Inside the control box of a mains-powered medical device, one part carries the electronics and is the protective earth point.

Heights are from the box's base plate; sideways from its middle.
- It fixes to the back faces of two aluminium posts, 25 mm square, centred at ±66. Their M5 threads are at ±64, heights 110 and 247.
- Power supply: 86 x 52 x 28 mm, 170 g, with M3 threads at ±27, height 128.
- Circuit board: 96 x 76 mm, with holes on 86 x 66, centred at height 200, held 6.5 mm off the sheet by stand-offs 8 mm long, which start flush with its back.
- Earth terminal: M4 ring, near the top.
- Room: 160 wide, from 90 to 262 high.
- It should also brace the posts against leaning sideways.
- The earth path to both posts must be bare metal.
- 150 a year.

Everything mounts in one plane, so a flat sheet is enough: 148 x 161 mm, 1.5 thick, without a bend. Screwed to each post at two heights, 137 mm apart, it works as a shear panel and keeps the posts square.

Galvanised steel suits the earth path. It needs no paint, so toothed washers under the screw heads bite into metal and the screws lead on to the posts, and steel of this thickness holds pressed-in fasteners.

The layout follows from the sizes. The supply's top is at 154 and the board's lower edge at 162, which leaves 8 mm between them. The earth stud sits at 249, 11 mm above the board.

The laser cuts the outline, the four 5.5 mm holes for the posts and two of 3.4 for the supply. The holes for the clinched stand-offs, 4.2 mm, and for the stud, 4 mm, are drilled, because those parts need a round, clean hole to grip.

CAD program (build123d, mm):

```python
"""Chassis, drawn lying down: x is sideways, y is the height above the base plate, and z = 0 is the back. Posts, supply and board are on the other face."""

from build123d import *

CHEEK_X = 64
CHASSIS_HALF, CHASSIS_LOW, CHASSIS_HIGH, CHASSIS_THICK, CHASSIS_SCREW_H = 74, 98, 259, 1.5, (110, 247)
SUPPLY_H = 128
SUPPLY_SCREW_X = 27
MAIN_BOARD_H = 200
MAIN_HOLES = (86, 66)
EARTH_STUD = (42, 249)
CLEAR = {2: 2.4, 3: 3.4, 4: 4.5, 5: 5.5, 6: 6.6, 8: 9, 10: 11}


def corners(size, centre=(0, 0)):
    return [(centre[0] + i * size[0] / 2, centre[1] + k * size[1] / 2) for i in (-1, 1) for k in (-1, 1)]


with BuildPart() as part:
    with BuildSketch():
        with Locations((0, (CHASSIS_LOW + CHASSIS_HIGH) / 2)):
            RectangleRounded(2 * CHASSIS_HALF, CHASSIS_HIGH - CHASSIS_LOW, 6)
        with Locations([(k * CHEEK_X, h) for k in (-1, 1) for h in CHASSIS_SCREW_H]):
            Circle(CLEAR[5] / 2, mode=Mode.SUBTRACT)
        with Locations([(k * SUPPLY_SCREW_X, SUPPLY_H) for k in (-1, 1)]):
            Circle(CLEAR[3] / 2, mode=Mode.SUBTRACT)
        with Locations(corners(MAIN_HOLES, (0, MAIN_BOARD_H))):
            Circle(4.2 / 2, mode=Mode.SUBTRACT)  # clinch stand-offs M3
        with Locations(EARTH_STUD):
            Circle(4 / 2, mode=Mode.SUBTRACT)  # clinch stud M4
    extrude(amount=CHASSIS_THICK)

result = part.part
```
